- Skeleton of a 26.5 g toy quadcopter: it ties four motors, a cross axle and a circuit board together, with its middle inside two thin shells.
- Datum: middle of the axle; x along it, nose toward -y, z up.
- Axle: 2 mm steel wire on x, carried near the craft's sides. A fall puts 10 N on the wheel at one end, at x = 44.
- Motors: cans 6 mm in diameter and 15 mm long, at x and y = ±20.5, tops at z = 6.3. They go in from above. Two 0.5 mm leads leave each foot and must reach the board. Thrust is 12 gf each.
- Board: underside at z = 2, with 1.2 × 4 mm thread-forming screws at (8.3, 4.4) and (-8.3, -4.4).
- The shells have 3.1 mm wide openings on the diagonals, from z = -3.4 to -0.5, and clear a 4.1 mm circle round the axle, with a slot at least as wide below it, down to z = -3.4.
- A flat battery roof sticks on below, at z = -3.3.
- Propellers sweep everything above z = 10.
- 100,000 a year.

One moulding keeps four shafts and the axle true to each other. I choose PA6, injection moulded round the axle, because it is tough and can spring over the motors.

Two lugs, from x = 6.8 to 13.3 on each side, hold the wire. With 10 N at x = 44 the nearer one carries about 10 × 54/20 = 27 N, or 2 MPa over its 6.5 × 2 mm.

The centre is a tray 21.6 mm square with a 0.9 mm floor, 0.8 mm ribs and a window to save mass. Its flat underside takes the battery roof. Arms 2.8 mm wide pass the shells with about 0.15 mm a side, and a 1.2 mm groove in each takes the leads.

Each pod's bore is 5.8 mm at its tightest, so the slit foot and two fingers grip the 6 mm can. Hooks reach 0.45 mm over its top edge and a ledge stops its foot. A duct open to the bore lets the motor go in with its leads folded up beside it. Two posts take the board's screws in 0.95 mm pilots.

The part in CadQuery (millimetres):

```python
"""Frame."""

import math
import cadquery as cq

DRAFT = 1  # degrees
SIDES = (1, -1)
AXLE_D = 2
AXLE_L, AXLE_END_D, AXLE_END_L, AXLE_CONE_L = 80.4, 1.7, 6.5, 0.4  # the thinner ends lie outside the frame
MOTOR_PITCH = 41
MOTOR_D, MOTOR_L, MOTOR_TOP = 6, 15, 6.3
MOTOR_FOOT = MOTOR_TOP - MOTOR_L
MOTOR_RADIUS = MOTOR_PITCH / math.sqrt(2)
CW, CCW = -1, 1
ROTORS = {"front left": (-45, CW, 43), "rear left": (45, CCW, 41), "rear right": (135, CW, 41), "front right": (225, CCW, 53)}
FRAME_Z, FRAME_T, ARM_TOP = -3.3, 0.9, -0.5
ARM_W, GROOVE_W = 2.8, 1.2
FRAME_HALF, FRAME_WINDOW, FRAME_RIB = 10.8, (13.6, 16), 0.8
POD_D, POD_TOP, POD_FOOT, POD_STEP = 7.8, 1.3, -9.9, 0.08
POD_BORE_D, POD_DRAFT = 5.8, 0.6  # the slit foot and the two fingers spring against the can
POD_WINDOW_W, POD_WINDOW_Z, POD_HEEL_Z = 3.2, -5.4, -8.8
FINGER_W, FINGER_TOP, FINGER_TAPER = 3.6, 7.7, 3
HOOK_R, HOOK_MOUTH_R, HOOK_Z, HOOK_LAND = MOTOR_D / 2 - 0.45, MOTOR_D / 2 + 0.15, MOTOR_TOP + 0.2, 0.25
LEDGE_W, LEDGE_X = 3, 1.4
DUCT_X, DUCT_L, DUCT_W, DUCT_WALL, DUCT_FOOT = -4.6, 1.3, 1.7, 0.8, -7.8
LUG_D, LUG_OUT = 3.8, 13.3
LUG_IN = FRAME_WINDOW[0] / 2  # the lugs are moulded round two knurls on the axle
POST_D, POST_X, POST_Y = 2.6, 8.3, 4.4
PILOT_D = 0.95
PILOT_DEPTH = 4.4
BOARD_SCREWS = [(POST_X, POST_Y), (-POST_X, -POST_Y)]
BOARD_Z = 2


def both_sides(half):
    """A symmetric outline from its +x half, which starts and ends on the centre line."""
    return half + [(-x, y) for x, y in half[-2:0:-1]]


def turned(profile):
    """A solid of revolution about z from (radius, z) corners."""
    return cq.Workplane("XZ").polyline(profile).close().revolve(360, (0, 0, 0), (0, 1, 0))


def drafted(length, width, z0, z1, at=(0, 0), draft=DRAFT):
    """A block that has its size at z0 and narrows toward z1."""
    inset = abs(z1 - z0) * slope(draft)
    if z1 < z0:
        z0, z1 = z1, z0
        length, width, inset = length - 2 * inset, width - 2 * inset, -inset
    return cq.Workplane("XZ", origin=(at[0], at[1], z0)).wedge(
        length, z1 - z0, width, inset, inset, length - inset, width - inset, centered=(True, False, True)
    )


def across(corners, half_width):
    """A (y, z) outline drawn out to both sides."""
    return cq.Workplane("YZ").polyline(corners).close().extrude(half_width, both=True)


def slope(degrees):
    return math.tan(math.radians(degrees))


def axle_profile():
    """(radius, length from the middle), from one end to the other."""
    end, r = AXLE_L / 2, AXLE_END_D / 2
    half = [(AXLE_D / 2, end - AXLE_END_L - AXLE_CONE_L), (r, end - AXLE_END_L), (r, end - AXLE_CONE_L), (r - 0.2, end), (0, end)]
    return [(radius, -along) for radius, along in half[::-1]] + half


def make_axle():
    corners = [(along, radius) for radius, along in axle_profile()]
    return cq.Workplane("XY").polyline(corners).close().revolve(360, (0, 0, 0), (1, 0, 0))


def pod_bore():
    """The motor's bore in two parts: a middle band that narrows down to the ledge, and two sides that narrow up to the hooks."""
    r, lean = POD_BORE_D / 2, slope(POD_DRAFT)
    band = across(both_sides([(0, MOTOR_FOOT), (LEDGE_W / 2, MOTOR_FOOT), (HOOK_R, HOOK_Z), (0, HOOK_Z)]), POD_D)
    middle = turned([(0, MOTOR_FOOT), (r, MOTOR_FOOT), (r + (HOOK_Z - MOTOR_FOOT) * lean, HOOK_Z), (0, HOOK_Z)]).intersect(band)
    sides = turned([(0, POD_FOOT), (r + (HOOK_Z - POD_FOOT) * lean, POD_FOOT), (r, HOOK_Z), (0, HOOK_Z)]).cut(band)
    return middle, sides


def lead_duct():
    """Open to the bore from top to bottom, so that a motor goes in with its leads folded up beside it."""
    length = DUCT_L / 2 - DUCT_X
    return drafted(length, DUCT_W, POD_TOP, POD_HEEL_Z, (-length / 2, 0), POD_DRAFT)


def finger_band():
    return drafted(FINGER_W, 2 * POD_D, POD_TOP, FINGER_TOP, draft=FINGER_TAPER)


def pod():
    """A motor's socket, with two hooked fingers, a foot and the duct for the leads."""
    bore, duct_back = POD_BORE_D / 2, DUCT_X - DUCT_L / 2 - DUCT_WALL

    def skin(z):
        return POD_D / 2 - abs(z - FRAME_Z) * slope(POD_DRAFT)

    lead_in = [(0, HOOK_Z), (HOOK_R, HOOK_Z), (HOOK_R, HOOK_Z + HOOK_LAND), (HOOK_MOUTH_R, FINGER_TOP), (0, FINGER_TOP)]
    fingers = (
        turned([(0, POD_TOP), (skin(POD_TOP) - 0.05, POD_TOP), (skin(FINGER_TOP) - 0.05, FINGER_TOP - 0.3), (HOOK_MOUTH_R + 0.5, FINGER_TOP), (0, FINGER_TOP)])
        .intersect(finger_band())
        .cut(across(both_sides(lead_in), POD_D))
    )
    socket = turned(
        [(0, POD_FOOT), (skin(POD_FOOT) - POD_STEP, POD_FOOT), (POD_D / 2 - POD_STEP, FRAME_Z), (POD_D / 2, FRAME_Z), (skin(POD_TOP), POD_TOP), (0, POD_TOP)]
    ).union(fingers)
    for end in (POD_TOP, DUCT_FOOT):
        socket = socket.union(drafted(-duct_back, DUCT_W + 2 * DUCT_WALL, FRAME_Z, end, (duct_back / 2, 0), POD_DRAFT))
    for part in (*pod_bore(), lead_duct()):
        socket = socket.cut(part)
    # foot: two windows, a short heel for the leads and a ledge under the can
    socket = socket.cut(drafted(POD_WINDOW_W, 2 * POD_D, POD_WINDOW_Z, POD_FOOT, draft=-DRAFT))
    socket = socket.cut(cq.Workplane(origin=(-POD_D / 2, 0, POD_HEEL_Z)).rect(POD_D, 2 * POD_D).extrude(-POD_D))
    ledge = (
        cq.Workplane(origin=(0, 0, MOTOR_FOOT))
        .circle(bore + 0.4)
        .extrude(-FRAME_T)
        .intersect(cq.Workplane(origin=(LEDGE_X + bore, 0, MOTOR_FOOT)).rect(2 * bore, LEDGE_W).extrude(-FRAME_T))
    )
    return socket.union(ledge)


def lug(side):
    """The axle lug, drawn as seen along the axle."""
    r = LUG_D / 2
    return (
        cq.Workplane("YZ", origin=(side * (LUG_IN + LUG_OUT) / 2, 0, 0))
        .moveTo(-r - 0.1, FRAME_Z)
        .lineTo(r + 0.1, FRAME_Z)
        .lineTo(r, 0)
        .threePointArc((0, r), (-r, 0))
        .close()
        .extrude((LUG_OUT - LUG_IN) / 2, both=True)
    )


def lug_pocket(side):
    return drafted(LUG_OUT - LUG_IN - 2 * FRAME_RIB, LUG_D - 2 * FRAME_RIB, FRAME_Z, -LUG_D / 2, (side * (LUG_IN + LUG_OUT) / 2, 0))


def post(radius):
    """A post that has its radius at the board and widens toward the tray."""
    foot = radius + (BOARD_Z - floor) * slope(DRAFT)
    return turned([(0, floor), (foot, floor), (radius, BOARD_Z), (0, BOARD_Z)])


duct_x = MOTOR_RADIUS + DUCT_X - DUCT_L / 2
arm_start, floor = FRAME_HALF * math.sqrt(2) - ARM_W, FRAME_Z + FRAME_T

# centre: a ribbed tray with a window
frame = drafted(2 * FRAME_HALF, 2 * FRAME_HALF, FRAME_Z, ARM_TOP)
frame = frame.cut(drafted(2 * (FRAME_HALF - FRAME_RIB), 2 * (FRAME_HALF - FRAME_RIB), ARM_TOP, floor))
frame = frame.cut(cq.Workplane(origin=(0, 0, FRAME_Z)).rect(*FRAME_WINDOW).extrude(FRAME_T).edges("|Z").fillet(2))

# arms, grooved for the motor leads, and pods
arm = drafted(duct_x - 0.3 - arm_start, ARM_W, FRAME_Z, ARM_TOP, ((duct_x - 0.3 + arm_start) / 2, 0))
arm = arm.union(pod().translate((MOTOR_RADIUS, 0, 0)))
groove = drafted(duct_x + 1.5 - arm_start, GROOVE_W, floor, POD_TOP, ((duct_x - 0.5 + arm_start) / 2, 0), -DRAFT)
for angle, _, _ in ROTORS.values():
    frame = frame.union(arm.rotate((0, 0, 0), (0, 0, 1), angle))
    frame = frame.cut(groove.rotate((0, 0, 0), (0, 0, 1), angle))

# lugs that are moulded round the axle, cored from below
for side in SIDES:
    frame = frame.union(lug(side)).cut(lug_pocket(side))
frame = frame.cut(make_axle())

# posts under the board: two take its screws
for x, y in BOARD_SCREWS:
    frame = frame.union(post(POST_D / 2).translate((x, y, 0)))
    frame = frame.union(post(POST_D / 4).translate((-x, y, 0)))
frame = frame.cut(cq.Workplane(origin=(0, 0, BOARD_Z)).pushPoints(BOARD_SCREWS).circle(PILOT_D / 2).extrude(-PILOT_DEPTH))

result = frame
```
